The front end of a battery tube on an underwater vehicle needs a closure. The tube is also a skid, so this piece meets rocks first.

Datum: the tube's end face and axis.
- Tube: 52 mm outside; seal bore 48.8 mm, 11 deep, with a small lead-in.
- A central M4 rod draws the closure on. Its sleeve nut has a 7.9 mm body and an 11 mm head, 3 high, that seats 24 mm outside the datum. The nut's O-rings need an 8 mm bore for 8 mm below that seat.
- The battery's end plate lies 14.5 mm inside, with a 6 mm foam pad on it to be squeezed 1 to 2 mm. A 4 mm notch in the plate, 19.5 mm off the axis, must be engaged to stop the pack turning.
- 15 bar of sea water outside, dry inside.
- It must come off by hand tools after months in salt water.
- 120 a year.

The closure must seal, take knocks and not corrode onto an aluminium tube. I turn it from black acetal.

Outside it is a 26 mm radius nose on a 2 mm band, flush with the tube. The nut's head sinks into an 11.2 mm counterbore, so no edge catches. The spigot is 48.7 mm in diameter and 10 long, which squeezes the foam by 1.5 mm. It has two grooves of 45.5 mm diameter for 2 mm O-rings, squeezed about 17%.

A 2.97 mm hole in the spigot's end takes a pressed 3 mm pin, which engages the pack's notch. A 32 mm hollow saves 27 g and leaves 9 mm of material under the nut.

Salt and suction hold such a cap, so a flat cut 1.5 mm high at the rim gives a screwdriver a ledge. The sea presses with 1.5 x π/4 x 48.8² = 2.8 kN. On the tube's end, less lead-in and ledge, that is about 17 MPa, which acetal bears.

CAD program (FreeCAD, mm):

```python
"""Skid cap."""

import math
import FreeCAD as App
import Part
from FreeCAD import Vector

PLAY = 0.1  # on diameter, off every sealed spigot
SKID_D = 52
SKID_SEAL_D = 48.8
CAP_BAND = 2
CAP_SPIGOT_L = 10
CAP_GROOVES = (1.5, 5.65)
CAP_GROOVE_D = 45.5
CAP_GROOVE_W = 2.65
CAP_HOLLOW_D, CAP_FLOOR_Z, CAP_PRY_X, CAP_PRY_L = 32, 15, 24.5, 1.5  # a screwdriver goes under the ledge on the underside
CAP_POLE = CAP_BAND + SKID_D / 2
NUT_HEAD_D = 11
NUT_SEAT_Z = 24
NUT_BORE = 8
KEY_X = 19.5
KEY_SEAT_D = 2.97
KEY_SEAT_L = 8


def drill_point(d):
    return d / 2 / math.tan(math.radians(59))


def barrel(d, z0, z1):
    return Part.makeCylinder(d / 2, abs(z1 - z0), Vector(0, 0, min(z0, z1)))


def groove(d, z0, z1):
    return barrel(d + 20, z0, z1).cut(barrel(d, z0, z1))


def taper(d0, z0, d1, z1):
    return Part.makeCone(d0 / 2, d1 / 2, abs(z1 - z0), Vector(0, 0, z0), Vector(0, 0, z1 - z0))


def lead_in(d, z, inward, size, angle=30):
    """The tapered mouth of a bore d that opens at z."""
    return taper(d + 2 * size, z, d, z + inward * size / math.tan(math.radians(angle)))


dome = Part.makeSphere(SKID_D / 2, Vector(0, 0, CAP_BAND), Vector(0, 0, 1), 0, 90, 360)
spigot = barrel(SKID_SEAL_D - PLAY, -CAP_SPIGOT_L, 0)
rim = [e for e in spigot.Edges if abs(e.CenterOfMass.z + CAP_SPIGOT_L) < 0.01]
spigot = spigot.makeChamfer(0.7, rim)
for depth in CAP_GROOVES:
    spigot = spigot.cut(groove(CAP_GROOVE_D, -depth, -depth - CAP_GROOVE_W))

cap = barrel(SKID_D, 0, CAP_BAND).fuse(dome).fuse(spigot).removeSplitter()
cap = cap.cut(barrel(CAP_HOLLOW_D, -CAP_SPIGOT_L, CAP_FLOOR_Z))
cap = cap.cut(barrel(NUT_BORE, CAP_FLOOR_Z, NUT_SEAT_Z))
cap = cap.cut(barrel(NUT_HEAD_D + 2 * PLAY, NUT_SEAT_Z, CAP_POLE + 1))
cap = cap.cut(lead_in(NUT_BORE, NUT_SEAT_Z, -1, 0.3))
cap = cap.cut(Part.makeBox(SKID_D, SKID_D, CAP_PRY_L, Vector(CAP_PRY_X, -SKID_D / 2, 0)))

key_seat = Part.makeCylinder(KEY_SEAT_D / 2, KEY_SEAT_L, Vector(KEY_X, 0, -CAP_SPIGOT_L))
key_point = Part.makeCone(KEY_SEAT_D / 2, 0, drill_point(KEY_SEAT_D), Vector(KEY_X, 0, KEY_SEAT_L - CAP_SPIGOT_L))
cap = cap.cut(key_seat.fuse(key_point))

result = cap.removeSplitter()
Part.show(result)
```
